- First filter stage of a pool robot: it catches leaves and sand above 150 micrometres and nests in a finer basket. The owner lifts it out, with 1 kg of wet debris.
- Datum, in mm: x from the centre line, y rearward from mid-wheelbase, z from the pool floor.
- Basket, inside: floor at z 99; walls at x ±103 and y -64 to 71 there, leaning out 2°. A hollow of 52 radius about x 0, y 84 clears the pump. Its rim rises from z 235 at y -70 to 252 at y 77.
- Water enters through the basket's front wall, x ±70, z 194 to 226, and must not bypass this stage.
- Lid: a wall 1.7 thick comes down to 2 above the basket's rim, at x ±107.5 and y -71 to 78, and curves round the pump at 48 radius about x 0, y 84. It swings up about an axis at y 151, z 238.
- Water must flow freely between the two stages.
- A light under the basket, at x 55, y 29, shines up through the floors of both stages.
- Chlorine, 5 to 40 °C; 40,000 a year.

The frame is PP, 2 mm thick, injection moulded onto woven polyester mesh, so no edge is left to glue. It repeats the basket's shape 5 mm further in, which leaves a 3 mm water space between the frames. It hangs on the basket by its rim.

All inlet water has to enter this stage first. The front wall therefore steps out round the inlet until it meets the basket.

On the rim stands an upstand 1.2 thick that laps the lid's wall. In front it is 3 high and lies inside that wall, 0.4 mm off. Toward the hinge it changes to the outside, because the lid's wall swings there as it opens, and is only 2 high. The draft of the two faces leaves 0.87 mm of room at the rear, and the wall's edge moves back 0.49 while it rises past the upstand, so 0.38 stays free. Past an upstand 3 high the edge would move back 0.75. The 0.1 left would be less than the mouldings vary, and the lid could catch there.

Windows in the sides, rear and floor are split by 4 mm bars, which support the mesh. A bar 96 wide and 12 high along the front rim is the grip, so the dirty inside need not be touched.

CAD program (CadQuery, mm):

```python
"""Coarse filter."""

import math
import cadquery as cq

DRAFT = 0.7
FAR = 400  # beyond every piece
SEAT_GAP = 0.1  # between faces that close the water's way
DAM_X, DAM_Y, DAM_R, DAM_T = 107.5, (-71, 78), 48, 1.7  # the lid's wall that closes on the filters
UPSTAND, GRIP_BAR = (1.2, 3, 2), (96, 2.4, 12)  # on the coarse filter's rim: thick, high inside the dam, high behind it, so that the dam swings clear; wide, thick, high
UPSTAND_Y, UPSTAND_SWING = (22, 30), 1.5  # here it changes from inside the dam to behind it, where the dam needs room to swing
BASKET_X, BASKET_Y, BASKET_Z, BASKET_T, BASKET_LEAN = 105, (-66, 73), 97, 2, 2
BASKET_RIM, BASKET_LIP = ((-70, 235), (77, 252)), 9.3  # y, z; how far the rim stands beyond the floor
NOTCH_Y, NOTCH_R, NOTCH_RIM_R = 84, 50, 44
NEST = 5  # the coarse filter stands so far inside the basket, which has the fine mesh
SIDE_WINDOW, REAR_WINDOW, FLOOR_WINDOW, WINDOW_Z = (-51, 58), (59, 90), (86, -51, 22), (111, 224)
MESH_T, MESH_LAP, FLOOR_EARS = 0.3, 3, 40  # the outer floor windows reach back over the light
INLET_WINDOW = (70, 194, 226)


def slope(angle):
    return math.tan(math.radians(angle))


def rounded(wide, high, r):
    return cq.Sketch().rect(wide, high).vertices().fillet(r)


def block(x, y0, y1, z0, z1, r, draft):
    """A rounded block from -x to x; draft narrows it toward z1."""
    by = (z1 - z0) * slope(draft)
    low = rounded(2 * x, y1 - y0, r)
    top = rounded(2 * (x - by), y1 - y0 - 2 * by, r - by)
    return (
        cq.Workplane("XY", origin=(0, (y0 + y1) / 2, z0))
        .placeSketch(low, top.moved(cq.Location(cq.Vector(0, 0, z1 - z0))))
        .loft(ruled=True)
    )


def notch(r, z0, z1, draft):
    """The room for the pump, of radius r at z0; draft narrows it toward z1."""
    return cq.Solid.makeCone(r, r - (z1 - z0) * slope(draft), z1 - z0, cq.Vector(0, NOTCH_Y, z0))


def filter_top(lift=0.0):
    """All that lies under the basket's rim."""
    (y0, z0), (y1, z1) = BASKET_RIM
    rise = (z1 - z0) / (y1 - y0)
    return (
        cq.Workplane("YZ")
        .polyline([
            (-FAR, -FAR),
            (FAR, -FAR),
            (FAR, z0 + rise * (FAR - y0) + lift),
            (-FAR, z0 + rise * (-FAR - y0) + lift),
        ])
        .close()
        .extrude(FAR, both=True)
    )


def dam(by):
    """What lies that far inside the room over the filters, which curves round the pump."""
    room = block(DAM_X - by, DAM_Y[0] + by, DAM_Y[1] - by, 229, 296, 8 - by, DRAFT)
    return room.cut(notch(DAM_R + by, 228, 297, -DRAFT))


def basket_body(depth):
    """What lies that deep inside the basket, which is hollowed at the rear round the pump."""
    by = depth * (1 - slope(BASKET_LEAN))
    box = block(BASKET_X - by, BASKET_Y[0] + by, BASKET_Y[1] - by, BASKET_Z + depth, 270, 12 - by, -BASKET_LEAN)
    return box.cut(notch(NOTCH_R + depth, BASKET_Z - 1, 271, BASKET_LEAN))


def basket_windows():
    """Side, rear, inlet and floor windows; both filters have them in line."""
    (y0, y1), (x0, x1), (z0, z1) = SIDE_WINDOW, REAR_WINDOW, WINDOW_Z
    zm, high, step = (z0 + z1) / 2, (z1 - z0) / 2 - 2, (z1 - z0) / 2 + 2
    side = (
        cq.Workplane("YZ", origin=(BASKET_X - 9, (y0 + y1) / 2, zm))
        .rarray((y1 - y0) / 2 + 2, step, 2, 2)
        .rect((y1 - y0) / 2 - 2, high)
        .extrude(21)
        .edges("|X")
        .fillet(4)
        .mirror("YZ", union=True)
    )
    back = (
        cq.Workplane("XZ", origin=(0, BASKET_Y[1] + 12, zm))
        .rarray(x0 + x1, step, 2, 2)
        .rect(x1 - x0, high)
        .extrude(21)
        .edges("|Y")
        .fillet(4)
    )
    x, low, top = INLET_WINDOW
    inlet = (
        cq.Workplane("XZ", origin=(0, BASKET_Y[0] + 6, (low + top) / 2))
        .rect(2 * x, top - low)
        .extrude(18)
        .edges("|Y")
        .fillet(6)
    )
    x, front, rear = FLOOR_WINDOW
    deep = NEST + BASKET_T + 2
    inner = (
        cq.Workplane("XY", origin=(2, front, BASKET_Z - 1))
        .box(x / 2 - 4, rear - front, deep, centered=False)
        .edges("|Z")
        .fillet(4)
    )
    outer = (
        cq.Workplane("XY", origin=(x / 2 + 2, front, BASKET_Z - 1))
        .box(x / 2 - 2, FLOOR_EARS - front, deep, centered=False)
        .edges("|Z")
        .fillet(4)
    )
    floor = inner.union(outer).mirror("YZ", union=True)
    return side, back, inlet, floor


def meshes(depth, proud=0.5):
    """Their rooms in the frame, which run on into the open by so much."""
    z, lean = sum(WINDOW_Z) / 2, slope(BASKET_LEAN)
    out = (z - BASKET_Z) * lean - depth - BASKET_T + MESH_T
    high = WINDOW_Z[1] - WINDOW_Z[0] + 2 * MESH_LAP
    side = (
        cq.Workplane(cq.Plane((BASKET_X + out, sum(SIDE_WINDOW) / 2, z), (0, 1, 0), (-1, 0, lean)))
        .placeSketch(rounded(SIDE_WINDOW[1] - SIDE_WINDOW[0] + 2 * MESH_LAP, high, 4))
        .extrude(MESH_T + proud)
        .mirror("YZ", union=True)
    )
    rear = (
        cq.Workplane(cq.Plane((sum(REAR_WINDOW) / 2, BASKET_Y[1] + out, z), (1, 0, 0), (0, -1, lean)))
        .placeSketch(rounded(REAR_WINDOW[1] - REAR_WINDOW[0] + 2 * MESH_LAP, high, 4))
        .extrude(MESH_T + proud)
        .mirror("YZ", union=True)
    )
    x, y0, y1 = FLOOR_WINDOW
    corners = [
        (x + MESH_LAP, y0 - MESH_LAP),
        (x + MESH_LAP, FLOOR_EARS + MESH_LAP),
        (x / 2 - 1, FLOOR_EARS + MESH_LAP),
        (x / 2 - 1, y1 + MESH_LAP),
    ]
    floor = (
        cq.Workplane("XY", origin=(0, 0, BASKET_Z + depth + BASKET_T - MESH_T))
        .polyline(corners + [(-a, b) for a, b in reversed(corners)])
        .close()
        .extrude(MESH_T + proud)
        .edges("|Z")
        .edges("not(<Y or >Y)")
        .fillet(2)
        .edges("|Z and (<Y or >Y)")
        .fillet(4)
    )
    return side, rear, floor


def filter_frame(depth, lift, *extras):
    """Moulded onto its meshes, which lie flush with its inner faces."""
    rim = (
        cq.Workplane("XY", origin=(0, sum(BASKET_Y) / 2, 220))
        .rect(2 * (BASKET_X + BASKET_LIP), BASKET_Y[1] - BASKET_Y[0] + 2 * BASKET_LIP)
        .extrude(50)
        .edges("|Z")
        .fillet(12 + BASKET_LIP)
        .cut(cq.Workplane("XY", origin=(0, NOTCH_Y, 219)).circle(NOTCH_RIM_R).extrude(52))
        .intersect(filter_top(lift))
        .cut(filter_top(lift - BASKET_T))
    )
    frame = basket_body(depth).intersect(filter_top(lift)).union(rim)
    for extra in extras:
        frame = frame.union(extra)
    frame = frame.cut(basket_body(depth + BASKET_T))
    for opening in (*basket_windows(), *meshes(depth)):
        frame = frame.cut(opening)
    return frame


def inlet_bay(by=0.0):
    """The part of the coarse filter's front wall that steps out to the basket's inlet."""
    x, z = INLET_WINDOW[0] + 0.2, INLET_WINDOW[1] - 0.2
    lean = 1 / (270 - z)
    out = by * math.hypot(1, lean)
    low, top = x + out - by * lean, x + 1 + out
    section = (
        cq.Sketch()
        .polygon([(-low, z - by), (low, z - by), (top, 270), (-top, 270), (-low, z - by)])
        .vertices("<Y")
        .fillet(6 + by)
    )
    return cq.Workplane("XZ", origin=(0, BASKET_Y[0] + NEST, 0)).placeSketch(section).extrude(NEST + 8)


def make_coarse_filter():
    """Its front wall meets the basket's inlet, its upstand laps the lid's dam, and its bar is the grip."""
    (thick, high, low), (wide, bar_t, bar_h), by = UPSTAND, GRIP_BAR, DAM_T + 0.4
    collar = (
        inlet_bay(BASKET_T)
        .intersect(basket_body(BASKET_T + SEAT_GAP))
        .intersect(filter_top(BASKET_T / 2))
    )
    laps = []
    for at, top, y0, y1 in (
        (by, high, -FAR, UPSTAND_Y[1]),
        (-UPSTAND_SWING - thick, low, UPSTAND_Y[0], FAR),
    ):
        reach = cq.Workplane("XY", origin=(-FAR, y0, 0)).box(2 * FAR, y1 - y0, FAR, centered=False)
        laps.append(
            dam(at)
            .cut(dam(at + thick))
            .cut(filter_top(BASKET_T - 0.5))
            .intersect(filter_top(BASKET_T + top))
            .intersect(reach)
        )
    y, z = DAM_Y[0] + by + 0.3, BASKET_RIM[0][1] + BASKET_T
    bar = block(wide / 2, y, y + bar_t, z - 1, z + bar_h, 1, 1)
    frame = filter_frame(NEST, BASKET_T, collar, *laps, bar)
    return frame.cut(inlet_bay().intersect(basket_body(NEST)))


result = make_coarse_filter()
```
